A spraying drone's arms are 38 mm tubes held between two flat frame plates, and each tube needs two identical holders, centred 115 and 185 mm from the aircraft's middle. Measured from the tube's axis, the plates' inner faces lie 24 mm above and 24 mm below. Both plates are 2 mm thick and have 4.5 mm holes 25 mm to each side of the axis; M4 screws come through them, and those from below also carry the landing skid. The upper plate has a 9 mm hole above the tube at the outer holder, so that an M4 screw can reach down and lock the tube against turning. The rotor pulls up with 147 N at 777 mm from the middle. The holder must grip the tube without play, release it for repair, and keep the plates apart. We need 4,000 a year.

The outer holder is loaded most: 147 × (777 − 115) / 70 = 1.39 kN. Over a 38 mm tube and 12 mm of thickness that is only 3 MPa of bearing, so 12 mm is enough.

I make it a block 60 wide and 48 high, which is also the spacer between the plates. It is milled from 6061, because the bore, slit and threads must sit true to the two plate faces. The bore is 38.1 mm, so the tube slides in freely, and its edges are broken 0.5 mm.

A 3 mm slit on one side, 10 mm above the axis, lets the block close. The plate screw on that side passes freely through the part above the slit and threads into the part below, so one screw both holds the plate and grips the tube. The other plate screws have threads 10 mm deep. A tapped hole on top breaks into the bore for the locking screw. It is in every block, so inner and outer holders are the same piece.

The model, in OpenSCAD:

```openscad
// Arm clamp. A spacer between the plates; the plate screw on the slit side draws it shut on the tube.

$fn = 96;
eps = 0.01;

SIDES = [1, -1];
SCREW = 4;
CLEAR = 4.5;
PITCH = 0.7;
CLAMP_T = 12;
CLAMP_W = 60;
CLAMP_H = 48;
CLAMP_BORE = 38.1;
CLAMP_R = 3;
CLAMP_BREAK = 0.5;
CLAMP_SCREW_Y = 25;
CLAMP_TAP = 10;
CLAMP_SLIT = 3;
CLAMP_SLIT_Z = 10;
CLAMP_PINCH_TAP = 30;

module block() {
    rotate([90, 0, 90])
        linear_extrude(CLAMP_T, center = true)
            offset(r = CLAMP_R / 2)
                square([CLAMP_W - CLAMP_R, CLAMP_H - CLAMP_R], center = true);
}

// tube bore along x, chamfered at both ends
module bore() {
    r = CLAMP_BORE / 2;
    end = CLAMP_T / 2;
    rotate([0, 90, 0])
        rotate_extrude()
            polygon([
                [0, -end - eps],
                [r + CLAMP_BREAK + eps, -end - eps],
                [r, -end + CLAMP_BREAK],
                [r, end - CLAMP_BREAK],
                [r + CLAMP_BREAK + eps, end + eps],
                [0, end + eps]
            ]);
}

module top_hole(y, d, depth) {
    translate([0, y, CLAMP_H / 2 - depth])
        cylinder(d = d, h = depth + eps);
}

module bottom_hole(y, d, depth) {
    translate([0, y, -CLAMP_H / 2 - eps])
        cylinder(d = d, h = depth + eps);
}

difference() {
    block();
    bore();

    // slit
    translate([0, CLAMP_W / 4, CLAMP_SLIT_Z])
        cube([CLAMP_T + 2 * eps, CLAMP_W / 2 + 2, CLAMP_SLIT], center = true);

    // plate screws
    for (y = [-CLAMP_SCREW_Y, 0])
        top_hole(y, SCREW, CLAMP_TAP);
    for (side = SIDES)
        bottom_hole(side * CLAMP_SCREW_Y, SCREW, CLAMP_TAP);

    // pinch screw: clear above the slit, tapped below it
    top_hole(CLAMP_SCREW_Y, SCREW, CLAMP_PINCH_TAP);
    top_hole(CLAMP_SCREW_Y, CLEAR, CLAMP_H / 2 - CLAMP_SLIT_Z);

    // the tap holes run right through
    for (side = SIDES)
        translate([0, side * CLAMP_SCREW_Y, 0])
            cylinder(d = SCREW - PITCH, h = CLAMP_H + 4 * eps, center = true);
}
```
